The floor of our tug steps up behind the electrical bay, and the step is open. Please design the piece that closes it, so that dust and grit thrown up from the floor stay out.

Measured from the floor, and lengthwise from the tow pin: the base plate lies at 25 to 28 and ends at x 250. Two tabs on its end, 12 wide, stand 3 proud at y ±130. The castor shelf, 8 thick, starts at x 250 with its underside at 100; it can take slots, but equipment sits on it, so nothing may stand above its top. The side plates' inner faces are at y ±247. All are mild steel and will be welded and painted as one frame. The side plates take the castor loads; this piece only ties base and shelf together. No cable passes here. We build 200 vehicles a year.

A closed step with no cables through it needs only a flat plate. It is laser-cut from S235, like its neighbours, so it welds and paints with them. It fills the opening from side to side and from the base plate's underside to the shelf: 494 × 75 mm.

I make it 3 mm thick, so that the base plate's tabs, which stand 3 mm proud, end flush with its outer face. They enter two notches of 12.2 × 3.1 mm in the lower edge; the 0.2 mm of play lets the plates go together by hand.

At the top two tabs of its own, 12 mm wide at y ±130, rise 7.5 mm into slots in the 8 mm shelf. They stop 0.5 mm below its top, which stays clear for the equipment. With tabs at both edges the riser is set sideways and in height before the first weld. Lengthwise they don't hold it: the shelf starts level with the riser's inner face, so its slots are open on that side, and the lower notches can slide outward off the base plate's tabs. Clamp the riser upright against the base plate's end until it is tacked.

The model, in build123d:

```python
"""Rear riser, drawn flat: x runs across the vehicle from its middle, y up from the floor, z rearward from the base plate's end (250 behind the tow pin)."""

from build123d import *

SIDES = (-1, 1)  # left, right; front, back
CASTOR_H = 100  # floor to the castor shelf's underside
HALF_W = 250
FLOOR = 25
WALL_T = 3
BASE_T = 3
INNER_W = HALF_W - WALL_T
TENON, TENON_PLAY, TENON_SHORT = 12, 0.2, 0.5  # tabs and slots locate the frame's plates for welding
TENON_Y = 130
SHELF_T = 8


def tenons(points, out, turn=0):
    """Tabs that stand out so far from these points on the edge of the sketch at hand."""
    with Locations(*points):
        Rectangle(TENON, 2 * out, rotation=turn)


def mortises(points, t, turn=0):
    """Slots, or at an edge notches, for the tabs of a plate of thickness t, in the sketch at hand."""
    with Locations(*points):
        Rectangle(TENON + TENON_PLAY, t + TENON_PLAY, rotation=turn, mode=Mode.SUBTRACT)


half_width = INNER_W

with BuildPart() as step:
    with BuildSketch():
        with Locations((0, FLOOR)):
            Rectangle(2 * half_width, CASTOR_H - FLOOR, align=(Align.CENTER, Align.MIN))
        tenons([(s * TENON_Y, CASTOR_H) for s in SIDES], SHELF_T - TENON_SHORT)
        mortises([(s * TENON_Y, FLOOR + BASE_T / 2) for s in SIDES], BASE_T)
    extrude(amount=WALL_T)

result = step.part
```
